On the near side of a fruit lane, a solenoid has to raise something that pushes passing latch toes outward. Heights are from this part's pivot, distances out from the lane's centre line. It turns on a fixed 8 mm spacer from 19.5 to 31.5 out, between a rivet nut's head 10 across and a screw head 9.5 across. The solenoid's plunger lies 38.7 out and 13 down; it has a slot 4 wide with a 3 mm pin, 6 along from the pivot, and pulls the pin 6 further with 10 N.

The toes run toward the solenoid. Their soles lie 17 to 23 out, slope down outward at 40° and come as low as 27.4 up. They need at least 5.7 mm of outward push, and must pass freely at rest. The carriers' legs reach 17 out. Dropped fingers hang 27 out, down to 23 up, and from there slope down outward at 45°; they must clear the raised part. The rail is 18.5 out, with a flange to 21 at 7 to 10 up. The solenoid's frame, 4 down and from 19 along, may serve as a stop. Its coil, 28.6 across, begins 22 along. Its bracket lies against the rail, from 5.5 down, and reaches 21.2 out; a screw head on it, 10.5 across, sits 5 behind the pivot and 13 down, and reaches 24.5 out. It runs ungreased; 2,000 a year.

The pull is along the rail and the push has to come from below, so this is a bell crank. With the pin 13 mm below the pivot, in a slot that slants 45° from the radius, 6 mm of pull turns it 28°; a radial slot would give only 18°. The crest's end, 29 mm along and 25.7 up, then rises 10.6 mm and forms a ramp that the toes climb.

The crest is a wedge that falls outward at 45°, so it moves the toes sideways, by 7.3 mm. At rest it stays below them. Under the crest the back stands off, to clear the rail's flange.

Polyethylene slides dry on steel and under the toes. Since it is soft, the body is deep and hollow, with 2.3 mm walls, rather than a thin plate. The 8.2 mm bore runs on the spacer, and the screw's head lies in a pocket in the hub. A 3 mm tongue enters the plunger, with a slot for the pin, which moves in a straight line. One slide in the mould is enough.

The model, in CadQuery:

```python
"""Near flap: the far side's flap, mirrored. x runs from the pivot toward the solenoid, y from the lane's centre line with the near side at -y, and z up from the pivot.
FLAP_X, FLAP_Z and the solenoid's x and z are places on the lane, and serve only to find one from the other."""

from math import acos, atan2, cos, degrees, dist, radians, sin, tan
import cadquery as cq

DRAFT, DEEP_DRAFT, SHUT_OFF_DRAFT = 1, 0.6, 4
PIN_RUN = 3.15
RAIL_BODY = 18.5
SLOT_Z = 19
SOLENOID_X = -105
SOLENOID_Z = SLOT_Z
SOLENOID_L = 58
SOLENOID_AXIS = 17.5
FRAME_T = 3
FRAME_W = 18
STROKE = 6
BRACKET_T = 2.66
BRACKET_Y = RAIL_BODY + BRACKET_T
PLUNGER_Y = BRACKET_Y + SOLENOID_AXIS
FLAP_X, FLAP_Z, FLAP_HUB_R, FLAP_PLAY, FLAP_SWING = -153, 32, 7.3, 0.2, 28
FLAP_PIN, FLAP_REST = (6, SOLENOID_Z - FLAP_Z), SOLENOID_Z + FRAME_W / 2 - FLAP_Z  # from the pivot: the plunger's pin, and the top of the solenoid's frame
FLAP_Y, FLAP_T, FLAP_ENDS, FLAP_STEP = (21.4, 24.3), 3, (-11, 29), 19.5  # its plate, and the thickness of the tongue in the plunger's slot
WEDGE_Y, WEDGE_Z = 19.2, 26.1  # its crest stands 2.2 off the carriers' legs and falls outward at 45 degrees: idle it passes 1.8 under the toes, and raised it moves them out by 7.3
FLAP_BODY, FLAP_WALL, FLAP_SHOULDER = [(0, 0, FLAP_HUB_R), (17, -0.5, 3), (18, 8, 3), (-4, 11.5, 3)], 2.3, 23  # its hollow body; raised, its top falls at 45 degrees, under the dropped fingers
FLAP_MOUTH, FLAP_SLANT = 2.5, 33  # from this x its outer end slants back toward the rail
BUSH_D = 8
BUSH_L = 12
FLAP_POCKET = 10.2
RIVET_NUT_HEAD = 1


def slope(angle):
    return tan(radians(angle))


def bearing(a, b):
    """Direction from a to b, in degrees."""
    return degrees(atan2(b[1] - a[1], b[0] - a[0]))


def swung(point, about, angle):
    c, s, u, v = cos(radians(angle)), sin(radians(angle)), point[0] - about[0], point[1] - about[1]
    return about[0] + u * c - v * s, about[1] + u * s + v * c


def outline(*corners):
    """A wire through corners (u, v) or (u, v, radius)."""
    face = cq.Face.makeFromWires(cq.Wire.makePolygon([cq.Vector(c[0], c[1], 0) for c in corners], close=True))
    for c in corners:
        if len(c) > 2:
            corner = min(face.Vertices(), key=lambda v: dist(v.toTuple()[:2], c[:2]))
            face = face.fillet2D(c[2], [corner])
    return face.outerWire()


def belt(*circles):
    """A band drawn round circles (u, v, radius), listed anticlockwise."""
    after = [*circles[1:], circles[0]]
    normals = [bearing(a, b) - degrees(acos((a[2] - b[2]) / dist(a[:2], b[:2]))) for a, b in zip(circles, after)]

    def rim(circle, angle):
        return swung((circle[0] + circle[2], circle[1]), circle, angle)

    band = cq.Workplane("XY").moveTo(*rim(circles[0], normals[-1]))
    for k, (a, b) in enumerate(zip(circles, after)):
        turn = (normals[k] - normals[k - 1]) % 360
        band = band.threePointArc(rim(a, normals[k] - turn / 2), rim(a, normals[k])).lineTo(*rim(b, normals[k]))
    return band.close().val()


def disc(d):
    return cq.Wire.makeCircle(d / 2, cq.Vector(0, 0, 0), cq.Vector(0, 0, 1))


def panel(u0, u1, v0, v1):
    return outline((u0, v0), (u1, v0), (u1, v1), (u0, v1))


def across(y):
    return cq.Workplane("XZ", origin=(0, y, 0))


def drafted(wire, start, end, taper):
    """A wire drawn out from y = start to y = end, narrowing by the taper."""
    last = wire.offset2D(-abs(end - start) * slope(taper), "intersection")[0]
    solid = cq.Solid.makeLoft([wire, last.moved(cq.Location((0, 0, start - end)))])
    return cq.Workplane(obj=solid.moved(cq.Location(across(start).plane)))


def flap_relief():
    """Below the crest the flap's back stands off, to clear the rail's flange."""
    (left, right), low = FLAP_ENDS, -FLAP_HUB_R - 2
    return drafted(panel(left - 1, right + 1, low, FLAP_STEP), FLAP_Y[0], FLAP_Y[0] - 5, -SHUT_OFF_DRAFT)


def flap_body(wall):
    """The body's outside, or with a wall its room."""
    start, end, front = FLAP_Y[0], PLUNGER_Y + FLAP_T / 2, FLAP_Y[1]
    top = FLAP_BODY[-1][1] + FLAP_BODY[-1][2]
    body = drafted(belt(*[(x, z, r - wall) for x, z, r in FLAP_BODY]), start, end - wall, DEEP_DRAFT)
    for height, fall, turn in ((top, 32, 0), (FLAP_SHOULDER, 45, FLAP_SWING)):
        roof = [(y, height - wall / cos(radians(fall)) - (y - front) * slope(fall)) for y in (start - 1, end + 1)]
        above = cq.Workplane("YZ").polyline([*roof, (end + 1, 40), (start - 1, 40)]).close().extrude(40, both=True)
        body = body.cut(above.rotate((0, 0, 0), (0, 1, 0), turn))
    if wall:
        body = body.cut(drafted(disc(BUSH_D + 2 * wall), start, end, -DEEP_DRAFT))
        for y, x, z in ((start, 5.5, 4.5), (RAIL_BODY + BUSH_L - 0.5, 7, top)):
            body = body.cut(drafted(panel(-FLAP_HUB_R, x, -FLAP_HUB_R, z), y, end, -DEEP_DRAFT))
    else:
        body = body.union(drafted(disc(2 * FLAP_HUB_R + 0.2), start, end, DEEP_DRAFT))
        slant = [(FLAP_MOUTH, end), (FLAP_MOUTH, end + 1), (-top, end + 1), (-top, end - (FLAP_MOUTH + top) * slope(FLAP_SLANT))]
        body = body.cut(cq.Workplane("XY").polyline(slant).close().extrude(top, both=True))
    return body


def make_far_flap():
    """A thick bell crank about y, whose crest is the wedge that swings the latches out; at rest it lies on the solenoid's frame."""
    (back, front), (left, right), crest, (pin_x, pin_z) = FLAP_Y, FLAP_ENDS, WEDGE_Y, FLAP_PIN
    r, face, seat_y = FLAP_HUB_R, PLUNGER_Y - FLAP_T / 2, RAIL_BODY + RIVET_NUT_HEAD
    rest_x = SOLENOID_X - SOLENOID_L / 2 + FRAME_T - FLAP_X
    plate = outline((-r - 0.5, -r - 0.6, r), (rest_x - 8, -r + 0.3, 3), (rest_x - 4, FLAP_REST), (rest_x + 2, FLAP_REST, 2), (right, WEDGE_Z - 8), (right, WEDGE_Z), (left, WEDGE_Z))
    section = [(crest, -r - 1), (front, -r - 1), (front, WEDGE_Z + crest - front), (crest + 0.5, WEDGE_Z - 0.5), (crest, WEDGE_Z - 0.45)]
    flap = (
        drafted(plate, crest, front, DEEP_DRAFT)
        .intersect(cq.Workplane("YZ").polyline(section).close().extrude(2 * right, both=True))
        .cut(flap_relief())
        .union(flap_body(0))
    )
    tongue = outline((pin_x - 2.5, 3 - r), (pin_x - 7, pin_z - 9, 3), (pin_x + 2.5, pin_z - 9, 3), (pin_x + 7, 4 - r))
    flap = flap.union(drafted(tongue, face, face + FLAP_T, DRAFT)).cut(flap_body(FLAP_WALL))
    behind = [(face - 1, -r), (face, -r), (face + 20 * slope(DEEP_DRAFT), -r - 20), (face - 1, -r - 20)]
    flap = flap.cut(cq.Workplane("YZ").polyline(behind).close().extrude(right, both=True))
    flap = flap.union(across(back).circle(FLAP_POCKET / 2).extrude(back - seat_y - FLAP_PLAY))
    bore, floor = (BUSH_D + FLAP_PLAY) / 2, seat_y + BUSH_L - FLAP_PLAY
    pocket = [(0, seat_y), (bore, seat_y), (bore + 0.1, floor), (FLAP_POCKET / 2, floor), (FLAP_POCKET / 2 + 0.1, face + FLAP_T), (0, face + FLAP_T)]
    flap = flap.cut(cq.Workplane("XY").polyline(pocket).close().revolve(360, (0, 0, 0), (0, 1, 0)))
    pulled = swung((pin_x + STROKE, pin_z), (0, 0), -FLAP_SWING)
    slot = (
        across(PLUNGER_Y)
        .center((pin_x + pulled[0]) / 2, (pin_z + pulled[1]) / 2)
        .slot2D(dist(FLAP_PIN, pulled) + 1 + PIN_RUN, PIN_RUN, bearing(FLAP_PIN, pulled))
        .extrude(FLAP_T, both=True)
    )
    return flap.cut(slot)


result = make_far_flap().mirror("XZ")
```
